This tube carries a pipette's disposable tip and houses its piston. Heights are from its lower end.

- **Tip:** a cone, Ø3.1 mm at the end, widening 0.07 per mm for 8 mm.
- **Seal:** stands on a ledge at 38. It is Ø3.5, with a 1 mm cord O-ring on Ø2.1 at 39.45. A Ø1 piston reaches down to 19.5; keep the air volume small.
- **Above the seal:** a retainer, Ø4.5 at 41.6, Ø6 at 66 and Ø7.4 at 82, then a Ø7.3 spring and its Ø7.6 seat.
- **Top:** unscrews by hand from an M10 × 0.75 nose, 5 long, ending at 119.5.
- **Outside:** a Ø15 spring, 13.2 inside, pushes down at 96.5 with 7 N. A Ø12.9 ring slides at 112.5 to 119. The collar's bore is Ø4.2 at 6.5, Ø7.7 at 50, Ø11.8 at 78 and Ø16.9 at 100.

Expect 50 N jabs on the cone, ethanol and 121 °C steam. 20,000 a year.

Steam, ethanol and sample vapour all reach this part, so it is moulded in PVDF. The mould parts at the spring's flange, which keeps any seam off the tip cone. An unscrewing core forms the thread.

The O-ring's bore is Ø3.7. Over the Ø2.1 root that leaves 0.8 mm for a 1 mm cord, a squeeze of 20%. The bore widens above it, so the ring slides in freely until the last millimetre or so.

The air channel tapers from Ø1.9 at the seal to Ø1 at the cone's end. That lets one long pin form it, with its thin end held in the cavity. About 64 µL of air remains below the seal; a narrower channel would need a weaker pin.

Higher up, the bore follows the retainer closely and guides the spring. The cone has a 0.3 mm lead-in. At its bare end a straight jab gives 50 / 4.1 mm² = 12 MPa; bending from a slanted jab is to be tested. Eight ribs below the flange give fingers a grip.

The part in CadQuery (millimetres):

```python
"""Piston cover."""

import cadquery as cq

FOOT = 112
NOSE_Z = 7.5
NOSE_D = 10
NOSE_H = 5
CONE_D, CONE_TAPER, CONE_L = 3.1, 0.07, 8  # tip cone 10
CONE_LEAD, GRIP_RIBS = 0.3, 8
COVER_SEAT, SPRING_SEAT, SEAL_Z, SEAL_BORE = FOOT + NOSE_Z, 96.5, 38, 3.7
AIR_D, AIR_TOP_D = 1, 1.9  # the channel from the cone's end to the seal


def turned(*outline):
    """An outline of (radius, z), revolved about Z."""
    return cq.Workplane("XZ").polyline(outline).close().revolve(360, (0, 0), (0, 1))


top = COVER_SEAT + NOSE_H - 0.5
cone = [(CONE_D / 2 - CONE_LEAD, 0), ((CONE_D + CONE_TAPER * CONE_LEAD) / 2, CONE_LEAD), ((CONE_D + CONE_TAPER * CONE_L) / 2, CONE_L)]
shaft = [(2, 12), (3.15, 39), (3.5, 51), (4.25, 66), (5.3, 80), (6.2, 93), (7.6, SPRING_SEAT - 1.5), (7.6, SPRING_SEAT), (6.4, SPRING_SEAT), (6.15, top)]
socket = [(NOSE_D / 2, top), (NOSE_D / 2, COVER_SEAT), (4.2, COVER_SEAT), (3.85, 82), (3.15, 66), (2.55, 51), (2.35, SEAL_Z + 3.2)]  # M10 x 0.75
air = [(SEAL_BORE / 2, SEAL_Z + 2.1), (SEAL_BORE / 2, SEAL_Z), (AIR_TOP_D / 2, SEAL_Z), (AIR_D / 2, 0)]
cover = turned(*cone, *shaft, *socket, *air)

# for the fingers that unscrew it
rib = (
    cq.Workplane("XY", origin=(4.7, 0, 79))
    .circle(0.4)
    .workplane(offset=SPRING_SEAT - 1 - 79)
    .center(6.4 - 4.7, 0)
    .circle(1.1)
    .loft()
)
for i in range(GRIP_RIBS):
    cover = cover.union(rib.rotate((0, 0, 0), (0, 0, 1), i * 360 / GRIP_RIBS))

result = cover
```
